- Turning table that presents one upright shaft, 32 × 220 mm and 1.4 kg, for inspection.
- Datum: the turning axis, at the top of the drive's flange.
- Flange: 90 mm across, four M6 threads 12 mm deep at a radius of 38 mm, on the x and y axes. Its middle is hollow, 62 mm across and 10 deep.
- A cup for the shaft stands on top, centred: 64 mm across, two M6 threads 14 mm deep in its underside, at y ±24.
- The table must come off with the cup still on it.
- It should shield the 94 mm opening round the flange from chips.
- A hood stands 200 mm from the axis.
- Drive torque 11 N m, rated; 60 a year.

A plain disc meets all of this: 280 mm across, 20 mm thick, cut from 6061 plate. It covers the opening below with a wide margin and clears the hood by 60 mm. At 3.3 kg its inertia is 0.5 × 3.3 × 0.14² = 0.03 kg m², little for 11 N m.

Six 6.6 mm holes do the fastening. The two at y ±24 take the cup's screws from below, and their heads lie in the flange's hollow. The four at 38 mm take the table's own screws from above. Button heads of 10.5 mm just pass the cup there, with 0.75 mm to spare, so the table comes off with the cup on it. M6 × 30 screws engage 10 mm in both places.

The laser cuts the disc, the holes are drilled, and tumbling takes off the edges before it is anodised.

The model, in FreeCAD:

```python
"""Table."""

import math
import FreeCAD as App
import Part
from FreeCAD import Vector


def ring_of(radius, count, start=0):
    return [(radius * math.cos(a), radius * math.sin(a)) for a in (math.radians(start + 360 * k / count) for k in range(count))]


Z = Vector(0, 0, 1)
CLEAR = {3: 3.4, 4: 4.5, 5: 5.5, 6: 6.6, 8: 9, 10: 11, 12: 13.5, 16: 17.5}  # ISO 273 clearance holes
TABLE_D = 280
TABLE_T = 20
TABLE_SCREWS = ring_of(38, 4)
CUP_SCREWS = ring_of(24, 2, 90)


def holes(part, points, way, d, depth):
    """Drills the part in hand from each point."""
    return part.cut([Part.makeCylinder(d / 2, depth, Vector(*p), way) for p in points])


def make_table():
    table = Part.makeCylinder(TABLE_D / 2, TABLE_T)
    return holes(table, [(*p, 0) for p in TABLE_SCREWS + CUP_SCREWS], Z, CLEAR[6], TABLE_T)


result = make_table()
Part.show(result)
```
